- Carries a drone's autopilot on rubber dampers, so that rotor vibration doesn't disturb its gyroscopes.
- Datum: centre of the damper pattern; x right, y forward, mm.
- Dampers: four, at (±31, ±31). Each snaps into a 5 mm hole in a plate 1.5 thick.
- Autopilot: 50 wide, 82 long, 38 g, centred, held on two strips of foam tape, 44 × 14, across it at y ±26.
- Plugs enter both long sides of the autopilot between y −26 and y 14. Most of their leads come up from the deck below, at x ±35 to ±42 and y −18 to 14.
- Wet air, five a year.

The dampers need a plate of 1.5 mm, so the tray is a flat blank of that thickness, laser cut from aluminium 6061. It is stiff enough that the rubber does the moving.

The four ears reach 37 mm from the centre, which leaves 3.5 mm of metal outside each 5 mm damper hole. Between them the sides draw in to 25 mm, flush with the autopilot, from y −18 to 18. The leads can then climb straight up beside the case to their plugs without touching the tray, where they would pass vibration round the dampers.

In the middle a 38 × 36 mm opening takes out metal that carries nothing. It ends at y ±18, and the tape strips begin at 19, so they stick to solid metal over their whole width. The tray weighs about 12 g. The autopilot stands 4 mm over at each end.

CAD program (build123d, mm):

```python
"""Autopilot tray."""

from build123d import *

PLATE_T = 1.5
AUTOPILOT = (50, 82, 16)
DAMPERS = [(x, y) for x in (-31, 31) for y in (-31, 31)]
DAMPER_NECK = 5


def both_sides(half):
    """A closed outline from its right half."""
    return [*half, *((-x, y) for x, y in reversed(half))]


ear, waist = DAMPERS[-1][0] + 6, AUTOPILOT[0] / 2
with BuildPart() as tray:
    with BuildSketch() as outline:
        Polygon(*both_sides([(ear, -ear), (ear, -26), (waist, -18), (waist, 18), (ear, 26), (ear, ear)]), align=None)
        fillet(outline.vertices(), 4)
        RectangleRounded(38, 36, 4, mode=Mode.SUBTRACT)  # lightening
    extrude(amount=PLATE_T)
    with Locations(*DAMPERS):
        Hole(DAMPER_NECK / 2)

result = tray.part
```
